Two of these plates, side by side, make the curved arms of one jaw of a log grapple, 600 a year. From the 30 mm pivot pin, a 44.45 mm cross tube sits 4 mm inward and 85 mm down, the tip must reach 566 mm inward and 82 mm down, an M8 screw 40 mm away, up and inward at 148° from the outward direction, locks the pin, and a second 30 mm pin, 70 mm inward and 7 mm down, has to go in sideways past the plate. The grapple head's lower edge is 114 mm below the pivot and thin poles must fit under it when the jaw is shut; one arm may have to take 8.7 kN at its tip. The places given are in the plate's own axes: shut, the jaw stands turned 3.5° from them about the pivot, tip down, and crosses the opposite jaw, whose arms have the same inner edge there but aren't turned.

The arm is a deep hook of 7.94 mm S355 plate, laser cut. A forged tine would need a die for 600 pieces, and plate already gives the depth where it is wanted.

Its inner edge dips to 138 mm below the pivot in the plate's own axes, and to 161 mm with the jaw shut, 47 mm under the head. The opposite jaw's inner edge crosses it 18 mm under the head, so a thin pole, from about 18 mm up, is pressed against the head and not left loose. The back edge runs at 240 mm below, on radii of 325 and 335 mm, so the jaw slides under logs.

The root is 122 mm deep where it works hardest. With 8.7 kN at the tip, 396 mm away, it sees 3.45 kN m / 19,700 mm³ = 175 MPa, half of yield, even when one arm takes it all.

The tube hole has 0.3 mm of room for welding. A 32 mm hole lets the second pin through. The pivot hole and the M8 thread are made after welding, so that both arms line up.

CAD program (build123d, mm):

```python
"""Inner tine."""

from math import cos, radians, sin, tan
from build123d import *

THICK = 7.94
WELD_PLAY = 0.3
DRILL_POINT = 118
TAP_DRILL = {6: 5, 8: 6.8, 14: 12.5}
PORT_D = 14
PORT_PITCH = 1.5
SCREW_D = 8
PIN_D = 30
TINE_ROOT = [(-187, -240, 335), (38, -110, 45), (38, 71, 70), (-118, 71, 100), (-152, -88, 115), (-275, -138, 315)]
INNER_TIP = ((-566, -82), 50)
INNER_TINE = [*TINE_ROOT, (-472, -138, 300), (-557, -73, 3), (*INNER_TIP[0], 3), (-467, -240, 325)]
TUBE_AT = (-4, -85)
TUBE_D = 44.45
CRANK = 70
LINK_ANGLE = 185.5
ACCESS_D = 32
FLAG_L = 40
PIVOT_FLAG = 148
UP = (Align.CENTER, Align.CENTER, Align.MIN)


def step(point, heading, length):
    return (point[0] + length * cos(radians(heading)), point[1] + length * sin(radians(heading)))


def polar(radius, heading):
    return step((0, 0), heading, radius)


def outline(corners):
    """A sketch through corners (x, y) or (x, y, radius)."""
    with BuildSketch() as sketch:
        Polygon(*[corner[:2] for corner in corners], align=None)
        for x, y, *radius in corners:
            if radius:
                fillet(sketch.vertices().sort_by_distance((x, y, 0))[0], radius[0])
    return sketch.sketch


def plate(blank, t):
    with BuildPart() as part:
        extrude(blank, t, dir=(0, 0, 1))
    return part.part


def turned(outside, inside=None, grooves=()):
    """A body about z. Grooves are (root diameter, mouth diameter, middle z, width)."""
    inside = inside or [(0, outside[0][1]), (0, outside[-1][1])]
    with BuildPart() as part:
        with BuildSketch(Plane.XZ):
            Polygon(*[(d / 2, z) for d, z in [*outside, *reversed(inside)]], align=None)
            for root, mouth, z, width in grooves:
                with Locations(((root + mouth) / 4, z)):
                    Rectangle(abs(mouth - root) / 2, width, mode=Mode.SUBTRACT)
        revolve(axis=Axis.Z)
    return part.part


def hole(at, along, d, depth):
    return {"at": tuple(at), "along": tuple(Vector(along).normalized()), "d": d, "depth": depth}


def tapped(at, along, d, thread, depth, fine=None):
    return {**hole(at, along, d - fine if fine else TAP_DRILL[d], depth), "tap": d, "tap_depth": thread, "pitch": fine or {6: 1, 8: 1.25, PORT_D: PORT_PITCH}[d]}


PIVOT = (0, 0)
LINK_AT = polar(CRANK, LINK_ANGLE)


def pin_holes(*centres):
    return [hole((*at, THICK), (0, 0, -1), PIN_D, THICK + 2) for at in centres]


def keeper_hole(pin, heading):
    return [tapped((*step(pin, heading, FLAG_L), THICK), (0, 0, -1), SCREW_D, THICK + 3, THICK + 6)]


TINE_HOLES = pin_holes(PIVOT) + keeper_hole(PIVOT, PIVOT_FLAG)


def blank_jaw_plate(corners, access=False):
    with BuildSketch() as blank:
        add(outline(corners))
        with Locations(TUBE_AT):
            Circle((TUBE_D + WELD_PLAY) / 2, mode=Mode.SUBTRACT)
        if access:  # the link pin goes in through here
            with Locations(LINK_AT):
                Circle(ACCESS_D / 2, mode=Mode.SUBTRACT)
    return blank.sketch


body = plate(blank_jaw_plate(INNER_TINE, access=True), THICK)
holes = TINE_HOLES

with BuildPart() as part:
    add(body)
    for h in holes:
        mouth = Plane(h["at"], z_dir=h["along"])
        with Locations(mouth):
            tip = 0 if h.get("flat") else h["d"] / 2 / tan(radians(DRILL_POINT / 2))
            add(turned([(h["d"], 0), (h["d"], h["depth"])], [(0, 0), (0, h["depth"] + tip)]), mode=Mode.SUBTRACT)
            if "tap" in h:
                Cylinder(h["tap"] / 2, h["tap_depth"], align=UP, mode=Mode.SUBTRACT)

result = part.part
```
